Design one axle for all the wheels of a tracked mower. It crosses a channel beam 150 mm wide outside with 4 mm walls, through 21 mm holes or slots, and carries two ball bearings of 20 mm bore and 14 mm width. Their centres lie 57 mm either side of the beam's middle in a road wheel, 10 mm in the front wheel. There the track can pull with 2,400 N, shared by both bearings. The axle also draws the beam's walls onto the parts between them. It goes in from the outside, and a moving guard passes 20 mm beyond the far wall. Mechanics have ordinary spanners; mud and water are constant. Make 3,600 a year.

The front wheel decides the strength. 1,200 N at each bearing, 63 mm from the middle of the wall, bends the axle with 76 N m. On a 19.98 mm shank that is 97 MPa, comfortable for C45.

Turning it from 30 mm hexagon bar gives a 12.5 mm high head for a normal spanner and a shank in one piece. The shank is plain for 146 mm, up to the far wall's inner face, so no bearing sits on a thread. Its 0.02 mm under nominal lets the bearings slide on.

Only the last 16 mm carry an M20 × 1.5 thread. The shank is 162 mm long, which lets a 10 mm thin nut fit with 2 mm showing and leaves 8 mm to the moving guard. A 1.2 mm chamfer at the tip finds its way through spacers and bearings. The piece is zinc plated, and 19.98 mm is the size over the zinc: for 8 µm a side the shank is turned to 19.964 mm, or tight bearings would no longer slide on.

The part in CadQuery (millimetres):

```python
"""Wheel axle. Turned from hexagon bar, so that both bearings sit on a plain shank.
z = 0 is under the head, on the beam's outer face, 75 mm from the beam's middle; the shank runs toward -z."""

import math
import cadquery as cq

HEXAGON = {4: (7, 2.8), 5: (8, 3.5), 6: (10, 4), 8: (13, 5.3), 10: (16, 6.4), 12: (18, 7.5), 16: (24, 10), 20: (30, 12.5)}  # across flats, head height
BEARING_BORE = 20
AXLE_D = BEARING_BORE - 0.02
AXLE_L = 162
AXLE_TIP = 1.2

flats, head = HEXAGON[20]
turned_head = (
    cq.Workplane("XZ")
    .polyline([(0, 0), (flats / 2 + 3, 0), (flats / 2 + 3, head - 2), (flats / 2 - 1, head), (0, head)])
    .close()
    .revolve(360, (0, 0, 0), (0, 1, 0))
)
shank = cq.Workplane("XY").circle(AXLE_D / 2).extrude(-AXLE_L).faces("<Z").chamfer(AXLE_TIP)
axle = (
    cq.Workplane("XY")
    .polygon(6, flats / math.cos(math.radians(30)))
    .extrude(head)
    .intersect(turned_head)
    .union(shank)
)

result = axle
```
